A hot alkaline cleaner tank, 762 mm square inside, takes racks of sharp-edged parts all day. This part forms both its front and right walls.

- Datums: the top of the tank floor, and the wetted faces of these two walls.
- The rear wall's wetted face is 762 mm behind the front one. The right wall ends against it.
- The left wall is 3 mm thick, and its wetted face is 762 mm from the right one. It ends against the front wall, which must cover its edge.
- The floor sheet reaches 8 mm beyond the wetted faces. At least 4 mm of it must stay free outside the walls for sealing.
- A stiff frame outside the rim holds the top edge straight.
- A fixed deck 762 mm above the floor must not be touched.
- Brim-full at density 1.2, the bath presses with 8.9 kPa at the floor.
- 15 to 50 °C; easy to wipe clean.
- 20 a year.

Two walls from one folded sheet save a corner weld, and the fold leaves a smooth corner to wipe. I use 316L stainless steel, which resists the cleaner and sharp parts and stays weldable. It is laser-cut, folded once on the press brake, and passivated after welding.

Floor, corners and rim frame hold each wall on four sides. For a square plate under pressure that grows with depth, the bending is about 0.035 × 0.0089 × 762² = 181 N·mm per mm. In 3 mm sheet that is 121 MPa, below the steel's yield of about 170. In 2 mm sheet it would be 271 MPa.

The inside bend radius is 4 mm, a little more than the thickness. The front wall is 768 mm long outside and covers the left wall's edge. The right wall stops at the rear wall's wetted face.

With 3 mm walls, 5 mm of the floor sheet stays free outside for a fillet weld. The walls are 756 mm high, which leaves 6 mm below the deck.

The model, in OpenSCAD:

```openscad
// Steel front: the tank's front wall at +x and its right wall at +y.
// The origin is the middle of the tank, on the top of its floor; the wetted faces are at half.

$fn = 96;

TANK = 762;
STEEL = 3;
STEEL_BEND = 4;
RIM_GAP = 6;  // the walls end clear of the deck: room to grow when warm, and a way out over the rim if overfilled
TANK_H = TANK - RIM_GAP;  // the walls above the floor

half = TANK / 2;

// Quarter arc about the centre of the bend, between two angles
function bend(r, from, to) =
    let (c = half - STEEL_BEND, n = $fn / 4)
    [for (i = [0 : n])
        let (a = from + (to - from) * i / n)
        [c + r * cos(a), c + r * sin(a)]];

module plan() {
    polygon(concat(
        [[half, -half - STEEL], [half + STEEL, -half - STEEL]],
        bend(STEEL_BEND + STEEL, 0, 90),
        [[-half, half + STEEL], [-half, half]],
        bend(STEEL_BEND, 90, 0)
    ));
}

linear_extrude(height = TANK_H) plan();
```
